This part carries six magnets round a Ø40 vacuum tube and passes 1 N m from a hand sleeve to them. The blocks are 20 × 12 × 5 mm and should lie as near the tube as possible. Measure from its rear face.

- Slide bushes, Ø43.96 × 4.9 mm, at both ends.
- Magnets centred at 17.5 mm, 60° apart, the first at 0°. A steel ring of 54.1 mm bore covers them, up to 27.6 mm.
- Hand sleeve, bore 54 mm, from 28 to 35.5 mm; three M3 screws at 31.5 mm, at 60°, 180° and 300°.
- End plate: three M2 screws on 24.5 mm radius, at 90°, 210° and 330°.
- From 35.5 mm, a friction joint: washers of 48.2 mm bore, then a ring nut, M48 × 1, whose floor must seat at 56.2 mm. It clamps with 27 N.

Room air, 230 °C bake. 60 a year.

The frame must hold magnets without shorting them, so it is aluminium, 6061. It is turned from bar, then the pockets are milled.

The bore is Ø40.8, clear of the tube, with a Ø44 bush seat 5 mm deep at each end. The pocket floors lie at 21.2 mm radius, which leaves 0.8 mm of metal under each block. The blocks' outer corners then reach 26.9 mm, just inside the Ø53.9 outside, so the steel ring slides over them. Round reliefs in the pocket corners clear the blocks' square edges.

The M2 threads for the end plate stand in the ribs between pockets. The M3 threads for the sleeve lie ahead of the pockets.

At 35.5 mm the outside steps down to a Ø48 neck. The shoulder takes the first washer, and the last 11 mm are threaded M48 × 1. The ring nut seats hard on the neck's end, so the part's length sets the clamping force, not the fitter's hand.

The part in FreeCAD (millimetres):

```python
"""Rear magnet frame."""

from math import radians, tan
import FreeCAD as App
import Part
from FreeCAD import Vector

EDGE = 0.3
LOOSE_PLAY = 0.1
TAP_DRILL = {2: 1.6, 2.5: 2.05, 3: 2.5, 4: 3.3, 5: 4.2, 8: 6.8}
DRILL_POINT = 118
SLEEVE_SCREW_M = 3  # DIN 963
PLATE_SCREW_M = 2  # DIN 963
WAVE_H = 1.2
CARRIAGE_X = -394
FRONT_CAP_L, FRONT_SLEEVE_L, REAR_CAP_L = 10.5, 63, 22
FRONT_CAP_X = CARRIAGE_X - FRONT_CAP_L
FRONT_SLEEVE_X = FRONT_CAP_X - FRONT_SLEEVE_L
REAR_CAP_X = FRONT_SLEEVE_X - REAR_CAP_L
CAP_SCREW_ANGLES = (90, 210, 330)
REAR_SLEEVE_L = 35.5
SLEEVE_GAP = 0.5
REAR_SLEEVE_X = REAR_CAP_X - SLEEVE_GAP - REAR_SLEEVE_L
SLEEVE_SCREW_Z, SLEEVE_SCREW_ANGLES = REAR_SLEEVE_L - 4, (60, 180, 300)
POLE_ANGLES = (0, 60, 120, 180, 240, 300)
REAR_RING_XS = (-508,)
MAGNET_L = 20
OUTER_MAGNET_W, OUTER_MAGNET_T, OUTER_MAGNET_R = 12, 5, 21.2
POCKET_PLAY = 0.2
POCKET_EAR_D, POCKET_EAR_INSET = 4, 1.3  # reliefs for the blocks' corners
FRAME_SEAT_D = 54
FRAME_BORE = 40.8
FRAME_D = FRAME_SEAT_D - LOOSE_PLAY
BUSH_SEAT_D, BUSH_SEAT_L = 44, 5
RIB_R = 24.5
PLATE_SCREW_ANGLES, PLATE_THREAD_DEPTH, PLATE_DRILLED = CAP_SCREW_ANGLES, 7, 8.5
NECK_D = 48
NECK_CHAMFER = 0.7
LINK_LIP_L = 7
WASHER_T = 1.5
LINK_THREAD_L = 7
LINK_RELIEF_L = 2.5
LINK_FACE_T = 3
LINK_L = LINK_THREAD_L + LINK_RELIEF_L + LINK_FACE_T
WASHER_XS = (REAR_CAP_X - SLEEVE_GAP, REAR_CAP_X - SLEEVE_GAP + WASHER_T + LINK_LIP_L)
LINK_X = WASHER_XS[1] + WASHER_T + WAVE_H
REAR_FRAME_L = LINK_X + LINK_L - LINK_FACE_T - REAR_SLEEVE_X
FLIP = App.Rotation(Vector(1, 0, 0), 180)


def on_circle(r, z, angle, turn):
    """A place on a circle about the axis, its own frame turned first."""
    around = App.Placement(Vector(0, 0, 0), App.Rotation(Vector(0, 0, 1), angle))
    return around * App.Placement(Vector(r, 0, z), turn)


def axial(r, z, angles, back=False):
    """Places on a circle, their z along the axis (or against it)."""
    return [on_circle(r, z, a, FLIP if back else App.Rotation()) for a in angles]


def radial(r, z, angles):
    """Places on a circle, their z pointing outward and their x along the axis."""
    return [on_circle(r, z, a, App.Rotation(Vector(0, 1, 0), 90)) for a in angles]


def placed(shape, places):
    """Copies of a shape at the given places."""
    return [shape.transformed(p.toMatrix()) for p in places]


def half_section(*corners):
    """Half the section of a turned piece, from (diameter, z) corners."""
    points = [Vector(d / 2, 0, z) for d, z in corners]
    return Part.Face(Part.makePolygon(points + points[:1]))


def rims(piece, *circles):
    """The round edges of a piece at the given (diameter, z)."""
    return [e for e in piece.Edges if isinstance(e.Curve, Part.Circle)
            and any(abs(2 * e.Curve.Radius - d) < 1e-4 and (e.Curve.Center - Vector(0, 0, z)).Length < 1e-4
                    for d, z in circles)]


def blind_hole(d, depth, thread=0, thread_depth=0):
    """The room of a drilled hole with its point, below z = 0, tapped at its mouth if a thread is given."""
    point = d / 2 / tan(radians(DRILL_POINT / 2))
    hole = half_section((0, 0), (d, 0), (d, -depth), (0, -depth - point)).revolve(
        Vector(0, 0, 0), Vector(0, 0, 1), 360)
    if thread:
        hole = hole.fuse(Part.makeCylinder(thread / 2, thread_depth, Vector(0, 0, -thread_depth))).removeSplitter()
    return hole


def magnet_pocket(width, thickness):
    """The room of one magnet above its floor at z = 0, with relieved corners."""
    long, wide = MAGNET_L + POCKET_PLAY, width + POCKET_PLAY
    x, y = long / 2 - POCKET_EAR_INSET, wide / 2 - POCKET_EAR_INSET
    block = Part.makeBox(long, wide, 2 * thickness, Vector(-long / 2, -wide / 2, 0))
    ears = [Part.makeCylinder(POCKET_EAR_D / 2, 2 * thickness, Vector(i * x, j * y, 0))
            for i in (-1, 1) for j in (-1, 1)]
    return block.multiFuse(ears).removeSplitter()


pocket = magnet_pocket(OUTER_MAGNET_W, OUTER_MAGNET_T)
thread = blind_hole(TAP_DRILL[PLATE_SCREW_M], PLATE_DRILLED, PLATE_SCREW_M, PLATE_THREAD_DEPTH)
screw = Part.makeCylinder(SLEEVE_SCREW_M / 2, FRAME_D)

frame = half_section(
    (BUSH_SEAT_D, 0), (FRAME_D, 0), (FRAME_D, REAR_SLEEVE_L), (NECK_D, REAR_SLEEVE_L), (NECK_D, REAR_FRAME_L),
    (BUSH_SEAT_D, REAR_FRAME_L), (BUSH_SEAT_D, REAR_FRAME_L - BUSH_SEAT_L), (FRAME_BORE, REAR_FRAME_L - BUSH_SEAT_L),
    (FRAME_BORE, BUSH_SEAT_L), (BUSH_SEAT_D, BUSH_SEAT_L)).revolve(Vector(0, 0, 0), Vector(0, 0, 1), 360)
frame = frame.makeChamfer(EDGE, rims(
    frame, (BUSH_SEAT_D, 0), (FRAME_D, 0), (FRAME_D, REAR_SLEEVE_L), (BUSH_SEAT_D, REAR_FRAME_L)))
frame = frame.makeChamfer(NECK_CHAMFER, rims(frame, (NECK_D, REAR_FRAME_L)))
frame = frame.cut(placed(pocket, radial(OUTER_MAGNET_R, REAR_RING_XS[0] - REAR_SLEEVE_X, POLE_ANGLES)))
frame = frame.cut(placed(screw, radial(0, SLEEVE_SCREW_Z, SLEEVE_SCREW_ANGLES)))
frame = frame.cut(placed(thread, axial(RIB_R, 0, PLATE_SCREW_ANGLES, back=True)))

result = frame
Part.show(result)
```
